- The beam between hinge and motor on a drone with eight arms; 8,000 a year.
- Distances run outward from the hinge pin.
- Hinge end: bonded in a 25.1 mm bore that has its seat at 7 mm and its mouth at 40 mm. An upright M3 screw crosses at 28 mm, inside a 5 mm nylon sleeve that must sit tight in this part.
- Motor end: clamped in a 25 mm seat, against a ledge at 362 mm. A 4 mm peg, 1.5 mm high, enters from below at 342.5 mm and keeps the motor upright.
- The motor's axis is at 398.5 mm. It lifts with 50 N at worst, and may rise 3 mm.
- Two 3 mm supply leads and a 1.6 mm signal lead run inside.
- Outdoor use. The maker doesn't work composites, and each gram counts eight times.

The two seats set the outside at 25 mm and the length at 355 mm. What remains to choose is metal and wall.

Without composites in the shop, 7075-T6 tube is the strong light choice: sawn, drilled and anodised. A 0.8 mm wall has a section modulus of 357 mm³. At the hinge bore's mouth the stress is 50 x 358.5 / 357 = 50 MPa, and the motor rises about 2.4 mm. The tube weighs 61 g; a 1 mm wall would weigh 75.

The cross hole is 4.9 mm through both walls, so the 5 mm nylon sleeve is a press fit. It lies 12 mm inside the bonded joint. Even if the tube carried the whole moment there, the stress across the hole would be about 70 MPa, before the rise at its edge.

The peg's hole is 4.2 mm, through the lower wall only. Both holes are drilled in one jig, because their alignment sets the motor square to the hinge.

CAD program (build123d, mm):

```python
"""Arm tube, along x from its hinge end, which lies 7 mm outward from the hinge pin; z is up from the tube's axis."""

from build123d import *

TUBE_D, TUBE_WALL = 25, 0.8
DIAGONAL = 1125
PLATE_D = 335
FACE = 3.5
HINGE_R = PLATE_D / 2 - FACE
ARM_TUBE_X = 7
ARM_TUBE_L = 355
CROSS_X = 28
CROSS_SLEEVE_HOLE = 4.9
MOTOR_X = DIAGONAL / 2 - HINGE_R
KEY_X = -56
KEY_HOLE = 4.2
HIGH = (Align.CENTER, Align.CENTER, Align.MAX)

with BuildPart() as tube:
    with BuildSketch(Plane.YZ):
        Circle(TUBE_D / 2)
        Circle(TUBE_D / 2 - TUBE_WALL, mode=Mode.SUBTRACT)
    extrude(amount=ARM_TUBE_L)
    with Locations((CROSS_X - ARM_TUBE_X, 0)):
        Hole(CROSS_SLEEVE_HOLE / 2)
    with Locations((MOTOR_X + KEY_X - ARM_TUBE_X, 0)):
        Cylinder(KEY_HOLE / 2, TUBE_D, align=HIGH, mode=Mode.SUBTRACT)

result = tube.part
```
